Base of a glossy table planter, 60,000 a year. Origin on the table, y rearward, z up. At the seam, z 39, it meets the upper shell's outline: x ±50, y −51 to 63. A water tank rests on it at (±22, −9) and (±22, 21), z 5, held by 2 mm screws from below; its 13.8 mm overflow spigot comes down to z 2 at (−7, −8.5). It also holds:

- a battery, 52 x 10 x 34 upright, centred at y −27.9, which may swell rearward
- a power board, underside z 11.7, screws at (±16.5, 46); its USB-C socket (8.94 x 3.2, x −6) and a 5.4 mm key (x 9) face rearward at z 14.5
- an upright climate board, 30 x 1.6, centred at (−37.6, 12), whose 11.2 mm sensor tongue, z 9 to 21.5, needs room air
- two touch foils, 14 x 4.6, inside the front and rear walls at z 34
- two side strips, y −9 to 35, which straddle the lip and fill notches in the rim down to z 38.

Plugs measure 12.35 x 6.5 and push with 20 N. Leaks must drain. No screws may show. The tool may have one slide.

Everything stands on the floor, so one moulding in ABS can carry it all, drawn straight up, with the single slide kept for the rear port. Walls are 2.5 mm and the cradle's ribs 1.5 mm, to limit sink on the gloss.

The port is a well, 29 x 8 mm at its floor, which clears the largest plug by 0.75 mm above and below. The plug's 20 N reaches two board bosses; the nearer takes 13.6 N at 11 mm above the floor, about 16 MPa.

Screw heads sit in recesses that rubber feet cover. The battery's cradle is open at the rear for swelling. A walled chamber with four slots gives the sensor tongue room air and keeps it apart from the warm bay. Two 6 mm holes drain the floor behind the battery, and a raised seat takes a gasket round the spigot. Those two holes alone would leave water 20 mm deep in the four bays before the cradle, up to the lead notches at z 24, so each bay has a 4 mm hole straight down through the shell at the foot of the cradle's front wall, at (±3, −37.7) and (±19, −37.7). The floor of the two outer bays rises to about z 12 at the cradle's corners and falls again beyond them, so each of these bays has a second 4 mm hole where the cradle's end wall meets the side rib, at (±31.2, −30.7). A lip 2.5 mm high aligns the upper shell.

The part in build123d (millimetres):

```python
"""Lower shell."""

import functools
import math
from build123d import *

SEAM = 39
UPPER = ((SEAM, 50, -51, 63, 0, 2.9, 2.6), (58, 49.6, -50.6, 62.6, 0, 2.9, 2.6), (76, 48.6, -47.1, 61.2, 1, 2.9, 2.6),
         (84, 44.7, -40.1, 59, 3, 2.7, 2.5), (90, 38.4, -34.9, 52, 5, 2.4, 2.3), (92, 33.3, -27.5, 40, 6, 2.1, 2.1))
LOWER = ((SEAM, 50, -51, 63, 0, 2.9, 2.6), (27, 49.8, -50.8, 62.8, 0, 2.9, 2.6), (16, 48, -48.2, 61.5, 1, 2.9, 2.7),
         (8, 43.1, -42.7, 56.2, 2, 2.9, 2.8), (2.5, 39.6, -39.2, 52.5, 3, 2.9, 2.8), (1, 35.8, -35.3, 48.8, 3, 2.9, 2.8))
BASE = LOWER[-1][0]
WALL, DRAFT, RIB_DRAFT = 2.5, 1, 0.5
LIP_H = 2.5
LIP_OUT = 1.25
LIP_IN = 2.35
FLOOR = 3.5
STRIP_Y, STRIP_Z, STRIP_PLAY = (-9, 35), (SEAM - 1, SEAM + 4.3), 0.1
TANK_BOTTOM = 5
OVERFLOW_AT = (-7, -8.5)
SPIGOT_D = 13.8
SPIGOT_Z = 2
BASE_SCREWS = [(side * 22, y) for side in (-1, 1) for y in (-9, 21)]
PILOT, CLEAR, BOSS_D, HEAD_ROOM, HEAD_Z = 1.6, 2.3, 4.4, 4.6, 3.6
PORT_Z, PORT_W, PORT_H, PORT_Y, PANEL_T, HOOD = 14.5, 29, 8, 53.5, 1.2, 1.3
USB_X = -6
USB_W = 8.94
USB_H = 3.2
USB_RING_ROOM = 0.6
KEY_X = 9
KEY_D = 5.4
PANEL_Y = PORT_Y - PANEL_T
POWER_T, POWER_Y = 1.2, 40
POWER_Z = PORT_Z - USB_H / 2 - POWER_T
POWER_SCREWS, POWER_RESTS = [(-16.5, 6), (16.5, 6)], [(-12, -7.5), (12, -7.5)]
CLIMATE_W = 30
CLIMATE_T = 1.6
TONGUE = (11.2, 12.5)
CLIMATE_AT = (-36.8, 12, 9)
CLIMATE_FORKS = 13
CLIMATE_FORK_H = 3
CELL, CELL_Y, CELL_RIBS, CRADLE_TOP = (52, 10, 34), -27.9, (-16, 0, 16), 30  # 103450 with its protection board
PAD = (44, 16, 1.5)
CRADLE_T = 1.5
CRADLE_END_T = 1.8
END_PAD = (8, 20, 2)
END_PAD_Z = 19
END_SQUEEZE = 0.5
VENT_X = 26.5
VENT_Y = 6
VENT = (7, 1.6)
VENT_PITCH = 3.6
VENTS = 4
CHAMBER = (6, 11.8)
CHAMBER_TOP = 21
CHAMBER_WALL = 1.3
CHAMBER_VENT = (5.2, 1.6)
CHAMBER_PITCH = 3
CHAMBER_AT = (CLIMATE_AT[0] - CLIMATE_T / 2, CLIMATE_AT[1])
DRAIN_D, DRAINS = 6, [(9, -19), (0, 38)]
# One at each low point of the bays before the cradle; the outer bays have two
BAY_DRAIN_D, BAY_DRAINS = 4, [(side * x, y) for side in (-1, 1) for x, y in ((3, -37.7), (19, -37.7), (31.2, -30.7))]
OUTLET_PLAY, OUTLET_SEAT, OUTLET_GASKET = 0.3, 0.2, (20.4, 14.2, 2)
SADDLE_TOP, NOTCH, FRONT_NOTCH_Y = CRADLE_TOP - 2, (1.2, 4), -41.5
SADDLES = [(-37.5, CELL_Y, SADDLE_TOP), (37.5, CELL_Y, SADDLE_TOP), (-32.5, 46, 33), (38.5, 20, 19)]
FOOT, FOOT_RECESS, FOOT_REACH = (8, 19, 1.5), 0.5, 5.5
FOIL = (14, 4.6, 0.1)
FOIL_Z = 34
LAND_Y = (-47.7, 59.6)
LAND_TOP = 37.5
LAND_LEAN = 2


def tan(degrees):
    return math.tan(math.radians(degrees))


def row_at(rows, t):
    """The outline's sizes at t, from 0 at the seam to 1 at the top or base."""
    while len(rows) > 1:
        rows = [[a + (b - a) * t for a, b in zip(p, q)] for p, q in zip(rows, rows[1:])]
    return rows[0]


def skin_point(rows, t, angle):
    z, half, front, back, widest, full_front, full_back = row_at(rows, t)
    across, along = math.sin(angle), math.cos(angle)
    length, full = (back - widest, full_back) if along > 0 else (widest - front, full_front)
    reach = (abs(across) ** full + abs(along) ** full) ** (-1 / full)
    return Vector(half * reach * across, widest + length * reach * along, z)


def skin_normal(rows, t, angle):
    around = skin_point(rows, t, angle + 0.001) - skin_point(rows, t, angle - 0.001)
    onward = skin_point(rows, t + 0.001, angle) - skin_point(rows, t - 0.001, angle)
    return onward.cross(around).normalized() * (1 if rows is UPPER else -1)


ANGLES = [math.radians(50 + 10 * k) for k in range(36)]


def closed_curve(points, pattern):
    """A smooth closed curve through the points, paced like the pattern."""
    pace = [0]
    for a, b in zip(pattern, pattern[1:] + pattern[:1]):
        pace.append(pace[-1] + (b - a).length)
    return Wire([Edge.make_spline(points, periodic=True, parameters=[p / pace[-1] for p in pace])])


def skin_section(rows, t, depth):
    """The level outline that lies depth under the skin."""
    drop = depth * skin_normal(rows, t, math.pi / 2).Z if t else 0
    points = []
    for angle in ANGLES:
        normal = skin_normal(rows, t, angle)
        outward = Vector(normal.X, normal.Y, 0)
        points.append(skin_point(rows, t, angle) - Vector(0, 0, drop) - outward * ((depth - drop * normal.Z) / outward.length ** 2))
    return closed_curve(points, [skin_point(UPPER, 0, angle) for angle in ANGLES])


@functools.cache
def body(rows, depth=0):
    """The upper or lower half as a solid, depth under the skin."""
    return Solid.make_loft([skin_section(rows, k / 10, depth) for k in range(11)])


def band(z0, z1, depth, lean=DRAFT, lead_in=0):
    """The seam's outline, depth under the skin at z0, leaning inward up to z1, where it may be chamfered."""
    levels = [(z, depth + (z - z0) * tan(lean)) for z in (z0, z1 - lead_in)]
    if lead_in:
        levels.append((z1, levels[1][1] + lead_in))
    return Solid.make_loft([Pos(0, 0, z - SEAM) * skin_section(UPPER, 0, d) for z, d in levels], ruled=True)


PANEL = Plane((0, PANEL_Y, PORT_Z), (-1, 0, 0), (0, 1, -tan(RIB_DRAFT)))  # inner face of the port panel, looking outward
LANDS = [Plane((0, y, FOIL_Z), (way, 0, 0), (0, -way, tan(LAND_LEAN))) for y, way in zip(LAND_Y, (-1, 1))]
FEET = [(x, y + math.copysign(FOOT_REACH, y)) for x, y in BASE_SCREWS]


def chamber_walls():
    """The chamber that walls the climate sensor and microphone off from the bay, with a lead-in for the foam that shuts it."""
    with BuildPart() as walls:
        with BuildSketch(Plane.XY.offset(BASE)):
            with Locations(CHAMBER_AT):
                RectangleRounded(*[size + 2 * CHAMBER_WALL for size in CHAMBER], CHAMBER_WALL)
        extrude(amount=CHAMBER_TOP - BASE, taper=RIB_DRAFT)
        for flare, depth, taper in ((0, CHAMBER_TOP, RIB_DRAFT), (0.8, 1, 30)):
            with BuildSketch(Plane.XY.offset(CHAMBER_TOP)):
                with Locations(CHAMBER_AT):
                    Rectangle(*[size + flare for size in CHAMBER])
            extrude(amount=-depth, taper=taper, mode=Mode.SUBTRACT)
    return walls.part


def chamber_vents():
    """Slots that open the sensor's chamber to the room, in the curve of the underside."""
    with BuildPart() as vents:
        with BuildSketch():
            with Locations(CHAMBER_AT):
                with GridLocations(0, CHAMBER_PITCH, 1, VENTS):
                    SlotOverall(*CHAMBER_VENT)
        extrude(amount=CLIMATE_AT[2] + 3, taper=RIB_DRAFT)
    return vents.part


with BuildPart() as room:
    add(body(LOWER, WALL))
    split(bisect_by=Plane.XY.offset(FLOOR), keep=Keep.TOP)
    ground = Plane.XY.offset(BASE)
    # Pillars under the tank, and bosses and rests for the power board
    with BuildSketch(ground):
        with Locations(*BASE_SCREWS):
            Circle(HEAD_ROOM / 2 + 1.4)
    extrude(amount=TANK_BOTTOM - BASE, taper=DRAFT, mode=Mode.SUBTRACT)
    with BuildSketch(ground):
        with Locations(*[(x, POWER_Y + y) for x, y in POWER_SCREWS]):
            Circle(BOSS_D / 2 + 0.1)
        with Locations(*[(x, POWER_Y + y) for x, y in POWER_RESTS]):
            Rectangle(5, 1.4)
    extrude(amount=POWER_Z - BASE, taper=RIB_DRAFT, mode=Mode.SUBTRACT)
    # Cradle for the cell: a wall for its tape and one for each end pad, with a lead-in; it is open behind, so the cell can swell
    wall_y = CELL_Y - CELL[1] / 2 - PAD[2] + (CRADLE_TOP - BASE) * tan(RIB_DRAFT)
    end_x = CELL[0] / 2 + END_PAD[2] - END_SQUEEZE - (END_PAD_Z - BASE) * tan(RIB_DRAFT)
    with BuildSketch(ground):
        with Locations((0, wall_y - CRADLE_T)):
            Rectangle(2 * (end_x + CRADLE_END_T), CELL_Y + CELL[1] / 2 - wall_y + CRADLE_T, align=(Align.CENTER, Align.MIN))
        with Locations((0, wall_y)):
            Rectangle(2 * end_x, 2 * CELL[1], align=(Align.CENTER, Align.MIN), mode=Mode.SUBTRACT)
    extrude(amount=CRADLE_TOP - BASE, taper=RIB_DRAFT, mode=Mode.SUBTRACT)
    with BuildSketch(Plane.XY.offset(CRADLE_TOP + 0.2)):
        with Locations((0, wall_y + 0.5)):
            Rectangle(2 * end_x + 1.7, 2 * CELL[1], align=(Align.CENTER, Align.MIN))
    extrude(amount=-1.5, taper=30)
    # Buttresses of the cradle and ribs on the wall, notched for the leads
    with BuildSketch(ground):
        with Locations(*[(x, wall_y - CRADLE_T / 2) for x in CELL_RIBS]):
            Rectangle(CRADLE_T, 17, align=(Align.CENTER, Align.MAX))
    extrude(amount=SADDLE_TOP - BASE, taper=RIB_DRAFT, mode=Mode.SUBTRACT)
    for x, y, top in SADDLES:
        root = end_x + CRADLE_END_T / 2 if y == CELL_Y else abs(x) - 2.5
        with BuildSketch(ground):
            with Locations((math.copysign(root + 10, x), y)):
                Rectangle(20, CRADLE_T)
        extrude(amount=top - BASE, taper=RIB_DRAFT, mode=Mode.SUBTRACT)
    for x, y, top, turn in [*[(*saddle, 0) for saddle in SADDLES], *[(x, FRONT_NOTCH_Y, SADDLE_TOP, 90) for x in CELL_RIBS]]:
        with BuildSketch(Plane.XY.offset(top)):
            with Locations((x, y)):
                Rectangle(NOTCH[0], 2 * CRADLE_T, rotation=turn)
        extrude(amount=-NOTCH[1], taper=DRAFT)
    add(chamber_walls(), mode=Mode.SUBTRACT)
    # Two forked ribs for the climate board
    x, y = CHAMBER_AT
    rest = CLIMATE_AT[2] + TONGUE[1]
    with BuildSketch(ground):
        with Locations(*[(x - 4, y + side * CLIMATE_FORKS) for side in (-1, 1)]):
            Rectangle(14, 1.5)
    extrude(amount=rest + CLIMATE_FORK_H - BASE, taper=RIB_DRAFT, mode=Mode.SUBTRACT)
    for top, play, depth, taper in ((1, 0.35, CLIMATE_FORK_H + 1, RIB_DRAFT), (0.2, 1.4, 1.2, 30)):  # the slot and its lead-in
        with BuildSketch(Plane.XY.offset(rest + CLIMATE_FORK_H + top)):
            with Locations(CHAMBER_AT):
                Rectangle(CLIMATE_T + play, CLIMATE_W + 4)
        extrude(amount=-depth, taper=taper)
    # Seat for the gasket round the overflow's outlet
    with BuildSketch(ground):
        with Locations(OVERFLOW_AT):
            Circle(OUTLET_GASKET[0] / 2 + 0.2)
    extrude(amount=FLOOR + OUTLET_SEAT - BASE, mode=Mode.SUBTRACT)
    # Flat lands for the front and rear touch foils
    for land in LANDS:
        with BuildSketch(land):
            with Locations((0, LAND_TOP - FOIL_Z)):
                Trapezoid(FOIL[0] + 10, 16, 90 - DRAFT, align=(Align.CENTER, Align.MAX))
        extrude(amount=-4, mode=Mode.SUBTRACT)
    # Hood behind the port
    with BuildSketch(PANEL) as hood:
        with Locations((0, PORT_H / 2 + HOOD)):
            Trapezoid(PORT_W + 2 * HOOD + 0.5, 18, 90 - DRAFT, align=(Align.CENTER, Align.MAX))
        fillet(hood.vertices().group_by(Axis.Y)[-1], 2.5 + HOOD)
    extrude(amount=12, mode=Mode.SUBTRACT)
with BuildPart() as shell:
    add(body(LOWER))
    add(room.part, mode=Mode.SUBTRACT)
    # Notches for the side strips, and the lip, which runs on under them
    with Locations((0, sum(STRIP_Y) / 2, STRIP_Z[0])):
        Box(120, STRIP_Y[1] - STRIP_Y[0] + 2 * STRIP_PLAY, 5, align=(Align.CENTER, Align.CENTER, Align.MIN), mode=Mode.SUBTRACT)
    root = STRIP_Z[0] - 0.5
    add(band(root, SEAM + LIP_H, LIP_OUT - (SEAM - root) * tan(DRAFT), lead_in=0.4) - band(root - 1, SEAM + LIP_H + 1, LIP_IN + 0.05, -RIB_DRAFT))
    # Port at the back: a well with holes for the USB-C socket and the key
    with BuildSketch(Plane.XZ.offset(-PORT_Y - 10)):
        with Locations((0, PORT_Z)):
            RectangleRounded(PORT_W + 0.35, PORT_H + 0.35, 2.7)
    extrude(amount=10, taper=DRAFT, mode=Mode.SUBTRACT)
    with BuildSketch(Plane.XZ.offset(-PORT_Y - 1)):
        with Locations((USB_X, PORT_Z)):
            RectangleRounded(USB_W + 2 * USB_RING_ROOM, USB_H + 2 * USB_RING_ROOM, 1.2 + USB_RING_ROOM)
        with Locations((KEY_X, PORT_Z)):
            Circle(KEY_D / 2 + 0.2)
    extrude(amount=PANEL_T + 1.5, mode=Mode.SUBTRACT)
    # Underside: recesses for the feet, screw holes, vents, drains and the overflow's outlet
    with BuildSketch(ground):
        with Locations(*FEET):
            SlotOverall(FOOT[1] + 0.4, FOOT[0] + 0.4, rotation=90)
    extrude(amount=FOOT_RECESS, mode=Mode.SUBTRACT)
    with BuildSketch(ground):
        with Locations(*BASE_SCREWS):
            Circle(HEAD_ROOM / 2)
    extrude(amount=HEAD_Z - BASE, taper=DRAFT, mode=Mode.SUBTRACT)
    with BuildSketch(ground):
        with Locations(*BASE_SCREWS):
            Circle(CLEAR / 2)
        with Locations(*DRAINS):
            Circle(DRAIN_D / 2)
        with Locations((-VENT_X, VENT_Y), (VENT_X, VENT_Y)):
            with GridLocations(0, VENT_PITCH, 1, VENTS):
                SlotOverall(*VENT)
        with Locations(OVERFLOW_AT):
            Circle(SPIGOT_D / 2 + OUTLET_PLAY)
    extrude(amount=TANK_BOTTOM, mode=Mode.SUBTRACT)
    with BuildSketch(ground):
        with Locations(OVERFLOW_AT):
            Circle(OUTLET_GASKET[0] / 2)
    extrude(amount=SPIGOT_Z - BASE, taper=45, mode=Mode.SUBTRACT)
    add(chamber_vents(), mode=Mode.SUBTRACT)
    # Drains of the bays before the cradle, long enough to pass the rising floor
    with BuildSketch(ground):
        with Locations(*BAY_DRAINS):
            Circle(BAY_DRAIN_D / 2)
    extrude(amount=15, taper=RIB_DRAFT, mode=Mode.SUBTRACT)
    with BuildSketch(Plane.XY.offset(POWER_Z)):
        with Locations(*[(x, POWER_Y + y) for x, y in POWER_SCREWS]):
            Circle(PILOT / 2)
    extrude(amount=-6.5, mode=Mode.SUBTRACT)

result = shell.part
```
